- Double gear in a model-car servo that turns directly above the motor's pinion.
- Heights in mm from the underside of its large wheel, z up.
- Fixed steel pin, Ø1.5, standing in a Ø3.8 boss. The gear rests on the boss at z=4.2.
- Below the boss is a fixed hood, Ø6.8, up to z=2.2, its centre 0.4 nearer to the driver. The gear has to reach down round both.
- Driver, 9.25 away: 10 teeth, module 0.35, shifted 0.35, z=−0.5 to 1.9. Ratio 43:10, backlash 0.06.
- Driven wheel, 9.25 away on the same side: 32 teeth, module 0.45, tips Ø14.9, z=7.4 to 10.1. Ratio 32:9.
- Between those two, from z=2.3 to 7.4, Ø7 teeth turn on the same neighbouring axis.
- A fixed socket limits the gear's top at z=10.35; float 0.25.
- Stall: 35 N on the small teeth. A third of that lasts.
- Greased, damp air; 50,000 a year.

The wheel has to run lower than the boss that carries it, so the gear is a bell: wheel at the rim, small teeth on the crown. The bell is 10.6 mm across outside and 8.6 inside. That leaves at least 0.4 mm round the hood, 0.45 mm to the Ø7 teeth next door, and a 1.0 mm wall.

The small teeth carry 35 N. Their root stress is estimated at 63 MPa, and at 94 in the notch. Acetal would yield, while damp glass-filled nylon stands about 105, so the gear is moulded in PA6-GF30 with fully rounded roots. The margin at a stall is slim; under the lasting load the stress is only a third.

A short hub inside the crown rests on the boss. The bore runs from there to the top, 5.9 mm on a 1.5 mm pin, which keeps the overhanging wheel from tilting. Three gates at the bell's rim fill it evenly.

CAD program (build123d, mm):

```python
"""Second gear."""

import math
from build123d import *

EDGE_R = 0.3
LEAD_IN = 0.3
PRESSURE_ANGLE = 20
PIN_CENTRES = 9.25
BACKLASH_2 = 0.06


def involute(angle):
    return math.tan(angle) - angle


def wheel(pinion, teeth, centres, backlash, tip_d, root_d):
    """The toothing that runs with a pinion at that centre distance; its shift leaves the backlash."""
    module, pinion_teeth, pinion_shift = pinion[:3]
    alpha, mean_teeth = math.radians(PRESSURE_ANGLE), (pinion_teeth + teeth) / 2
    working = math.acos(module * mean_teeth * math.cos(alpha) / centres)
    shifts = mean_teeth * (involute(working) - involute(alpha) - backlash / 2 / centres) / math.tan(alpha)
    return module, teeth, shifts - pinion_shift, tip_d, root_d


PINION_1 = (0.35, 10, 0.35, 4.4, 2.85)
PINION_2 = (0.45, 9, 0.2, 5.15, 3.25)
WHEEL_2 = wheel(PINION_1, 43, PIN_CENTRES, BACKLASH_2, 15.35, 13.85)
GEAR_2_Z, WHEEL_2_FACE = 25.4, 1.7
GEAR_TOP = 35.5
PIN_D = 1.5
PIN_PLAY = 0.04
PIN_BOSS_D = 3.4
HOOD_BOSS_Z = 29.6
BELL_BORE, BELL_D, BELL_CEILING, BELL_Z = 8.6, 10.6, 30.0, 31.2  # gear 2 reaches down round the hood


def up(z):
    """A level sketch plane whose features grow upward."""
    return Plane.XY.offset(z)


def polar(r, angle):
    return r * math.cos(angle), r * math.sin(angle)


def toothing(module, teeth, shift, tip_d, root_d, gap_first=False):
    """Involute spur teeth with fully rounded roots. A tooth lies on +X, or a gap if gap_first."""
    alpha, step = math.radians(PRESSURE_ANGLE), 2 * math.pi / teeth
    base_r = module * teeth / 2 * math.cos(alpha)
    tip_r, root_r = tip_d / 2, root_d / 2

    def half(r):
        """Half the tooth's angle at that radius."""
        at_pitch = (math.pi / 2 + 2 * shift * math.tan(alpha)) / teeth
        return at_pitch + involute(alpha) - involute(math.acos(min(base_r / r, 1)))

    round_r = 0
    for _ in range(20):  # the root's round grows until it touches both flanks
        round_r = min(root_r + round_r, base_r) * (step / 2 - half(root_r + round_r))
    roll = math.sqrt(max((root_r + round_r) ** 2 - base_r ** 2, 0)) - round_r
    foot_r = math.hypot(base_r, roll) if roll > 0 else min(math.sqrt(root_r * (root_r + 2 * round_r)), base_r)
    start_r = max(base_r, foot_r)

    radii = [start_r + (tip_r - start_r) * (k / 4) ** 1.5 for k in range(5)]
    edges = []
    for k in range(teeth):
        mid = step * (k + gap_first / 2)
        for side in (-1, 1):
            edges.append(Edge.make_spline([polar(r, mid + side * half(r)) for r in radii]))
            if foot_r < base_r:
                edges.append(Edge.make_line(*(polar(r, mid + side * half(r)) for r in (foot_r, base_r))))
        edges.append(Edge.make_three_point_arc(*(polar(tip_r, mid + side * half(tip_r)) for side in (-1, 0, 1))))
        edges.append(Edge.make_three_point_arc(polar(foot_r, mid + half(foot_r)), polar(root_r, mid + step / 2),
                                               polar(foot_r, mid + step - half(foot_r))))
    return Face(Wire(edges))


def pin_bore(length):
    """The running bore of a double gear, from z = 0 up, with a lead-in at its lower end."""
    r = (PIN_D + PIN_PLAY) / 2
    with BuildSketch(Plane.XZ) as bore:
        Polygon((0, 0), (r + 0.15, 0), (r, LEAD_IN), (r, length), (0, length), align=None)
    return bore.sketch


hub, ceiling, roof, top = (z - GEAR_2_Z for z in (HOOD_BOSS_Z, BELL_CEILING, BELL_Z, GEAR_TOP))
with BuildPart() as gear:
    extrude(toothing(*WHEEL_2), amount=WHEEL_2_FACE, dir=(0, 0, 1))
    with BuildSketch(up(WHEEL_2_FACE)):
        Circle(BELL_D / 2)
    extrude(amount=roof - WHEEL_2_FACE, taper=2)
    fillet(gear.edges().group_by(Axis.Z)[-1], 0.8)
    extrude(Pos(0, 0, roof) * toothing(*PINION_2), amount=top - roof, dir=(0, 0, 1))
    with BuildSketch(Plane.XZ) as hollow:
        Polygon((0, 0), (BELL_BORE / 2, 0), (BELL_BORE / 2 - 0.15, ceiling), (PIN_BOSS_D / 2, ceiling), (PIN_BOSS_D / 2, hub), (0, hub), align=None)
        fillet(hollow.vertices().group_by(Axis.Y)[-1], EDGE_R)
    revolve(axis=Axis.Z, mode=Mode.SUBTRACT)
    revolve(Pos(0, 0, hub) * pin_bore(top - hub), Axis.Z, mode=Mode.SUBTRACT)

result = gear.part
```
